- What the user slides to turn a speaker on and off; it moves the lever of a small switch behind the panel.
- Datum: back face of the fascia, at the centre of its slot; mm.
- Fascia: 1.5 thick, slot 7.2 long and 4.5 high with round ends. It goes on after this part and must keep it in.
- Panel wall behind the fascia: window 12.4 × 5.8.
- Lever: 1.5 square, tip 1.4 behind the datum, centre 0.55 above it, sliding 1 each way. The switch's own case stops it.
- Switch case: front face 3.4 behind the datum.
- Finger force: up to 5 N sideways.
- The slot should not show the inside.
- 60,000 a year.

The knob is trapped rather than fastened. Its 9.6 x 5 mm flange is larger than the fascia's slot and lies 0.2 mm behind it, so the fascia holds it in. The flange also hides the slot. With the fork's play the knob goes 1.1 mm each way, and a 9 mm flange would then leave 0.2 mm at one end of the slot open to the inside. At 9.6 mm it covers the slot by 0.1 mm at full stroke and leaves 0.3 mm to the end of the panel's window, so the stub of the gate must stay under 0.2 mm.

A 4 mm round stem stands 1.2 mm out of the fascia for the finger. At 1.1 mm of travel it is still 0.5 mm from the slot's end, so the switch's own stops end the stroke.

Behind the flange a fork straddles the lever by 1.8 mm, with a 1.7 mm gap for the 1.5 mm lever. The gap runs the fork's full height, so the lever may sit above the middle. The fork ends 0.2 mm short of the switch case.

It is a small ABS moulding, parted behind the flange and gated at the flange's end.

CAD program (CadQuery, mm):

```python
"""Switch knob. It is captive between fascia and switch; its z points out of the panel from the fascia's back."""

import cadquery as cq

FASCIA_T = 1.5
KNOB_D = 4
LEVER = 1.5
KNOB_FLANGE = 9.6  # covers the slot at full stroke, the fork's play included
KNOB_BACK = 1.2

knob = (
    cq.Workplane("XY", origin=(0, 0, -KNOB_BACK))  # hides the slot
    .rect(KNOB_FLANGE, 5)
    .extrude(1)
    .edges("|Z")
    .fillet(1)
)
knob = knob.union(
    cq.Workplane("XY", origin=(0, 0, -0.2)).circle(KNOB_D / 2).extrude(FASCIA_T + 1.4)
)
knob = knob.faces(">Z").edges().fillet(0.6)

fork = (  # fork over the switch's lever
    cq.Workplane("XY", origin=(0, 0, -KNOB_BACK))
    .rect(5, 3.6)
    .extrude(-2)
    .cut(
        cq.Workplane("XY", origin=(0, 0, -KNOB_BACK))
        .rect(LEVER + 0.2, 3.6)
        .extrude(-2)
    )
)

result = knob.union(fork)
```
